This tube is how a dial indicator is held: a stand clamps it, and the spindle runs through it. 50,000 a year, in coolant splash.

Datum is the seat face in the aluminium frame, with lengths outward. Behind it is a 7 H6 hole, 7.2 mm deep. In front, the case surrounds the tube with an 8.3 mm opening for 4.1 mm. The clamp takes 8 mm h6 and needs at least 15 mm free. A bronze bush, 5.9 mm outside and 8 mm long, is bonded flush in the outer end, and must have room to line up with a second guide. The spindle is 4.47 mm. Its contact point comes in to 25.8 mm from the datum. The worst load is 100 N sideways on the case, 54.7 mm behind the datum. The frame can also be pulled off the tube with 150 N.

Clamping wear and bending both point to a hard steel, and coolant to a stainless one: 420, turned, hardened and then ground outside.

The stem stands 23.6 mm out of its seat. After 4.1 mm inside the case and a 1.5 mm tapered nose, 18 mm is free at full diameter, and the contact point still stops 2.2 mm short.

The inner end steps down to 7.02 mm, a press of at most 0.02 mm, so the cast seat is not overstrained; retaining compound carries the 150 N pull. The step is a shoulder that sets the depth. This is also the weakest section, with a 4.8 mm bore: 100 × 54.7 / 26.5 mm³ = 206 MPa, well within hardened 420.

The bore clears the spindle, so only the bush guides it. The bush's seat is 6 mm and stays as drilled, because the glue fills the 0.1 mm or more of play that lets the bush line up.

The model, in CadQuery:

```python
"""Stem. From its nose at z = 0."""

import cadquery as cq

SEAT_D = 7
SEAT_X0 = 18.5
SEAT_X1 = 25.7
RELIEF_D = 4.8
SEAT_PRESS = 0.02  # at the most, so the cast seats are not overstrained; stem and upper guide go in wet with retaining compound
STEM_D, STEM_END, STEM_NOSE_D, STEM_NOSE_L = 8, -49.3, 6.4, 1.5  # 8 h6, the stem of ISO 463
BUSH_D = 6
BUSH_L = 8


shoulder, length = -SEAT_X1 - STEM_END, -SEAT_X0 - STEM_END
r, seat = STEM_D / 2, (SEAT_D + SEAT_PRESS) / 2
stem = (
    cq.Workplane("XZ")
    .polyline([
        (BUSH_D / 2, 0), (STEM_NOSE_D / 2, 0), (r, STEM_NOSE_L), (r, shoulder), (seat, shoulder), (seat, length - 0.6), (seat - 0.25, length),
        (RELIEF_D / 2, length), (RELIEF_D / 2, BUSH_L), (BUSH_D / 2, BUSH_L),
    ])
    .close()
    .revolve(360, (0, 0, 0), (0, 1, 0))
)

result = stem
```
